- Wipes iron grit and oil off a piston rod before it slides back into an air cylinder.
- Rod: 15.92 mm, hard chromed, up to 500 mm/s.
- Carrier: a steel cup, 0.5 mm thick, with a 19 mm hole. Its outer face is the datum.
- The cylinder's front face lies 4.0 mm ahead of the datum, and nothing may stand out past it. The mouth round the lip is 27 mm wide there, and 26 mm at the cup. A fixed nose begins 1.5 mm behind the datum.
- Drag must stay low, as the cylinder has to start at 0.05 MPa.
- 5 to 40 °C; 50,000 a year.

Grit has to be pushed off outside, so the lip points outward as a cone and ends 0.3 mm short of the cylinder's face. At the rod that leaves a pocket only 0.3 mm deep for dirt to pack into. Round the cone a bigger one stays, 4 mm deep and 2.5 to 5 mm wide; it is open to the front, and must be brushed out when grit gathers there.

Its bore is 15.5 mm, about 0.2 mm tighter a side than the rod. The first 0.6 mm is straight. Behind it the bore widens to 17.4 mm, so only about 1.2 mm of its length is tighter than the rod. That keeps the drag low and lets the cone flex. The outside grows from 16.8 mm at the tip to 21 mm at the foot.

I mould it in nitrile, for the oil, directly onto the steel. The rubber passes through the 19 mm hole and covers its edge by 1 mm on both faces, 0.6 mm thick in front and 0.8 mm behind. So the steel's edge holds it both ways, even if the bond weakens, and 0.2 mm stays free to the nose.

CAD program (build123d, mm):

```python
"""Scraper lip. Moulded round the rim of the cup's hole; its origin is on the axis in the cup's outer face, and X points into the cylinder."""

from build123d import *

CUP_X = 4
CUP_T = 0.5
CUP_HOLE_D = 19
LIP_X, LIP_TIP_D, LIP_FOOT_D, LIP_FOOT_L = 0.3, 16.8, 21, 0.6
LIP_BORE, LIP_LAND, LIP_RELIEF_D, LIP_BACK_L = 15.5, 0.6, 17.4, 0.8


def half_section(*points):
    """A closed outline through (x, diameter) points, to be revolved about X."""
    with BuildSketch() as sketch:
        with BuildLine():
            Polyline([(x, d / 2) for x, d in points], close=True)
        make_face()
    return sketch.sketch


tip, back = LIP_X - CUP_X, CUP_T + LIP_BACK_L
with BuildPart() as lip:
    revolve(half_section(
        (tip, LIP_BORE), (tip, LIP_TIP_D), (-LIP_FOOT_L, LIP_FOOT_D), (0, LIP_FOOT_D), (0, CUP_HOLE_D), (CUP_T, CUP_HOLE_D),
        (CUP_T, LIP_FOOT_D), (back, LIP_FOOT_D), (back, LIP_RELIEF_D), (-LIP_FOOT_L, LIP_RELIEF_D), (tip + LIP_LAND, LIP_BORE)), Axis.X)

result = lip.part
```
